Rear housing of a robot's 10 inch touch-screen head, mounted on a steel bracket at its lower back.

Datum: centre of the head's front face, 7 mm above the screen's own centre; x across, y up, depths rearward.
- Front frame: 180.2 × 267.2 mm, 2.5 mm thick, corners 38.6 mm. Its bosses end at depth 16, at (±79, ±84), and take 3.5 mm screws from behind.
- Bracket face: depth 74.15. M4 screws on 75 × 26 mm round (0, −80), with the cables between them.
- The arch behind leaves 64.5 mm of depth. Its wall there has a 12 mm hole at each of the four M4 screws and a 20 mm one for the cables.
- Two boards at depth 53: 100 × 70 mm at (12, 50), which gives off 6 W, and 80 × 46 mm at (0, −30). Holes 5 mm from their edges, 2.9 mm screws.
- Two 16 mm push buttons on the −x side, y 20 and 64, depth 38.
- A hand may press with 50 N at the top edge.
- 2,000 a year.

A press of 50 N at the top works on a lever of about 200 mm against screws only 26 mm apart. That pulls with roughly 200 N on each lower one. So the neck is where the design starts: four bosses stand out of the back to the bracket and hold metal M4 inserts 8 mm long. Two ribs, 25 mm high, run past them from side wall to side wall and spread the load.

PC-ABS takes such pulls better than ABS. The wall is 2.5 mm, and the body 183 × 270 × 64 mm with 40 mm corners. Its sides have 1.5 degrees of draft.

The front frame drops into a rebate behind a 1.2 mm rim. Four deep wells, tied to the side walls, let its screws in from behind.

The boards stand on posts, with five vent slots behind the warm one and a 20 mm cable hole at the neck. The buttons sit in a panel sunk by 0.5 mm. That side and the chin, with its two 8 mm holes, need slides in the mould.

CAD program (build123d, mm):

```python
"""Head housing."""

import math
from build123d import *

VENT_W = 4
VENT_H = 32
VENT_PITCH = 10
DRAFT = 1
FRAME_Z, FRAME_LEAN = 240, 7
FRAME = Location((0, 0, FRAME_Z), (-FRAME_LEAN, 0, 0))
COVER_WALL = 2.5
BOSS_D = 7  # for thread-forming screws
HEAD_Y, HEAD_Z, HEAD_LEAN = 20, 1168, 13
HEAD = Location((0, HEAD_Y, HEAD_Z), (90 - HEAD_LEAN, 0, 0))
HEAD_W, HEAD_H, HEAD_D, HEAD_R, HEAD_DRAFT, HEAD_BACK_R, HEAD_RIM = 183, 270, 64, 40, 1.5, 5, 1.2
BUTTON_YS, BUTTON_DEPTH, BUTTON_PANEL_W, BUTTON_PANEL_SUNK = (20, 64), 38, 26, 0.5
CHIN_HOLE_D, CHIN_HOLE_PITCH, CHIN_HOLE_DEPTH = 8, 76, 38
HEAD_SCREWS, BEZEL_BOSS_H = [(s * 79, t * 84) for s in (-1, 1) for t in (-1, 1)], 16
NECK_Y, NECK_PITCH, NECK_BOSS_D, NECK_HOLE_D, NECK_RIB_H, INSERT_L = -80, (75, 26), 10, 20, 25, 8
MODULE_AT, MODULE_SIZE, HEAD_BOARD_AT, HEAD_BOARD_SIZE, HEAD_BOARDS_Z = (12, 50), (100, 70), (0, -30), (80, 46), -53
CORE_D = 40
CROSSBAR_T = 8
HEAD_BRACKET_T = 3
TONGUE_Z = 806
BOARD_MARGIN = 5
HEAD_BRACKET_Y = -CORE_D / 2 - CROSSBAR_T
HEAD_IN_FRAME = FRAME.inverse() * HEAD
DOWN = (Align.CENTER, Align.CENTER, Align.MAX)
SIDES = (-1, 1)
SIDE_BUTTON_BARREL = 16  # barrel thread, major diameter


def outline(corners):
    """A closed outline through corners (x, y) or (x, y, radius)."""
    points = [c[:2] for c in corners]
    if sum(a[0] * b[1] - b[0] * a[1] for a, b in zip(points, points[1:] + points[:1])) < 0:
        points.reverse()
    with BuildSketch() as shape:
        Polygon(*points, align=None)
        for x, y, radius in (c for c in corners if len(c) == 3):
            fillet(shape.vertices().sort_by_distance((x, y, 0))[0], radius)
    return shape.sketch


def both_sides(corners):
    """The corners of the right half, followed by their mirror images."""
    return [*corners, *((-c[0], *c[1:]) for c in reversed(corners))]


def grid(pitch_x, pitch_y, at=(0, 0)):
    return [(at[0] + s * pitch_x / 2, at[1] + t * pitch_y / 2) for s in SIDES for t in SIDES]


def board_holes(size, at=(0, 0)):
    return grid(size[0] - 2 * BOARD_MARGIN, size[1] - 2 * BOARD_MARGIN, at)


def prism(sketch, plane, start, end):
    """A sketch drawn out along a plane's normal."""
    with BuildPart() as solid:
        with BuildSketch(plane.offset(start)):
            add(sketch)
        extrude(amount=end - start)
    return solid.part


def peg(d, tip, root, draft=DRAFT / 2):
    """A drafted boss or core pin along z, d across at its tip."""
    with BuildPart() as solid:
        with BuildSketch(Plane.XZ):
            add(outline([(0, tip), (d / 2, tip), (d / 2 + abs(root - tip) * math.tan(math.radians(draft)), root), (0, root)]))
        revolve(axis=Axis.Z)
    return solid.part


TONGUE_BACK = (HEAD_IN_FRAME.inverse() * Pos(0, HEAD_BRACKET_Y + HEAD_BRACKET_T, TONGUE_Z)).position.Z + HEAD_BRACKET_T
TONGUE_FRONT = TONGUE_BACK + HEAD_BRACKET_T


def head_body(depth):
    with BuildPart() as body:
        with BuildSketch():
            RectangleRounded(HEAD_W - 2 * depth, HEAD_H - 2 * depth, HEAD_R - depth)
        extrude(amount=depth - HEAD_D)
        draft(body.faces().filter_by(Plane.XY, reverse=True), Plane.XY, -HEAD_DRAFT)
        fillet(body.edges().group_by(Axis.Z)[0], HEAD_BACK_R - depth)
    return body.part


def button_seat(y):
    slope = math.tan(math.radians(HEAD_DRAFT))
    return Plane((BUTTON_DEPTH * slope - HEAD_W / 2, y, -BUTTON_DEPTH), (0, 1, 0), (-1, 0, -slope)).offset(-BUTTON_PANEL_SUNK)


def button_panel():
    """The sunk panel on the head's side, with the holes for its two buttons."""
    lower, upper = BUTTON_YS
    with BuildPart() as panel:
        with BuildSketch(button_seat((lower + upper) / 2)):
            SlotCenterToCenter(upper - lower, BUTTON_PANEL_W)
        extrude(amount=COVER_WALL, taper=-10)
        with Locations([button_seat(y) for y in BUTTON_YS]):
            Cylinder(SIDE_BUTTON_BARREL / 2 + 0.1, 2 * (COVER_WALL - BUTTON_PANEL_SUNK))
    return panel.part


def chin_holes():
    with BuildPart() as holes:
        with Locations(Plane.XZ.offset(HEAD_H / 2)), Locations((0, -CHIN_HOLE_DEPTH)), GridLocations(CHIN_HOLE_PITCH, 0, 2, 1):
            Cylinder(CHIN_HOLE_D / 2, 4 * COVER_WALL)
    return holes.part


floor = COVER_WALL - HEAD_D
with BuildPart() as housing:
    add(head_body(0))
    add(head_body(COVER_WALL), mode=Mode.SUBTRACT)
    with BuildSketch():  # rebate for the bezel
        RectangleRounded(HEAD_W - 2 * HEAD_RIM, HEAD_H - 2 * HEAD_RIM, HEAD_R - HEAD_RIM)
    extrude(amount=-COVER_WALL, mode=Mode.SUBTRACT)
    with BuildSketch(Plane.XY.offset(floor)):  # ribs that tie the screw wells to the wall
        with Locations([(x + math.copysign(5, x), y) for x, y in HEAD_SCREWS]):
            Rectangle(10.6, 2)
    extrude(amount=-floor - BEZEL_BOSS_H - 6, taper=DRAFT / 2)
    for y in (NECK_Y + s * (NECK_PITCH[1] + NECK_BOSS_D) / 2 for s in SIDES):  # ribs that lead the neck's load into the side walls
        rib = outline([(y + across, z) for across, z in both_sides([(1, floor - 1), (0.7, floor + NECK_RIB_H)])])
        add(prism(rib, Plane.YZ, -HEAD_W, HEAD_W) & head_body(COVER_WALL / 2))
    with Locations(HEAD_SCREWS):
        add(peg(11, -BEZEL_BOSS_H, floor - 1))
        add(peg(7.4, -BEZEL_BOSS_H - COVER_WALL, -HEAD_D), mode=Mode.SUBTRACT)
        Cylinder(2, HEAD_D, align=DOWN, mode=Mode.SUBTRACT)
    with Locations(board_holes(MODULE_SIZE, MODULE_AT) + board_holes(HEAD_BOARD_SIZE, HEAD_BOARD_AT)):
        add(peg(BOSS_D - 1, HEAD_BOARDS_Z, floor - 1))
        add(peg(2.2, floor - 0.4, HEAD_BOARDS_Z), mode=Mode.SUBTRACT)
    with Locations(grid(*NECK_PITCH, (0, NECK_Y))):  # bosses with inserts, which reach the head bracket
        add(peg(NECK_BOSS_D, TONGUE_FRONT, 1 - HEAD_D))
        Cylinder(2.5, 2 * HEAD_D, align=DOWN, mode=Mode.SUBTRACT)
        add(peg(5.4, TONGUE_FRONT + INSERT_L, floor), mode=Mode.SUBTRACT)
    with BuildSketch(Plane.XY.offset(floor)):  # cable way and vents
        with Locations((0, NECK_Y)):
            Circle(NECK_HOLE_D / 2)
        with Locations((0, MODULE_AT[1])), GridLocations(VENT_PITCH, 0, 5, 1):
            SlotOverall(VENT_H, VENT_W - 1, rotation=90)
    extrude(amount=-COVER_WALL, mode=Mode.SUBTRACT)
    add([button_panel(), chin_holes()], mode=Mode.SUBTRACT)

result = housing.part
```
